This is one layer of the blanket over the roof of a heated oven chamber. Three equal layers lie on each other, so at 2,000 ovens a year we need 6,000.

The stack rests on two steel ribs that may reach 135 °C. The case's roof is 49.8 above the ribs. At the sides it meets soft insulation, with 384.8 between the two faces. In front is a steel rail with soft insulation below it, and behind is more soft insulation, 321 from the rail. Hot air must not find a way up round the edges.

With the ribs at 135 °C and the case at 25 °C, the three layers together should pass less than 25 W. They are packed in by hand from behind, after the chamber is in place, and nothing may smell or smoke when the oven first heats up.

Needled glass wool felt without binder suits this: it stands far more than 135 °C and has nothing in it to smoke. It is soft enough to be packed in by hand and to close its own joints.

Each ply is 12 mm thick, so three make 36 and leave air under the roof. With a conductivity of about 0.045 W/mK, the loss is 0.045 x 0.126 m² x 110 K / 0.036 m = 17 W.

I cut the ply oversize, 388.8 x 323. That is 4 mm more than the gap across and 2 mm more than the gap in depth, so the edges press into the neighbouring wool and shut off the hot air. A steel-rule die cuts the plain rectangle in one stroke; its corners have a 2 mm radius. No holes or notches are needed, so any ply fits any layer and either way up.

The model, in build123d:

```python
"""Top insulation. One ply of soft glass wool, cut oversize and packed in. It is drawn free, into its neighbours."""

from build123d import *

WIDTH = 595
DEPTH = 380
CASE_T = 1.2
RAIL_T = 2
PAN_DEPTH = 21
PARTITION_X = 137
WOOL_T = 12
WOOL_SQUEEZE = 2
WOOL_PLIES = 3
JACKET_T = WOOL_PLIES * WOOL_T
JACKET_XS = (PARTITION_X, WIDTH - CASE_T)
JACKET_Y = PAN_DEPTH + RAIL_T
JACKET_W = JACKET_XS[1] - JACKET_XS[0]
JACKET_L = DEPTH - JACKET_T + WOOL_SQUEEZE - JACKET_Y
TOP_WOOL = (JACKET_W - 2 * (JACKET_T - WOOL_SQUEEZE), JACKET_L)
size = TOP_WOOL

with BuildPart() as ply:
    with BuildSketch():
        RectangleRounded(*size, WOOL_SQUEEZE)
    extrude(amount=WOOL_T)

result = ply.part
```
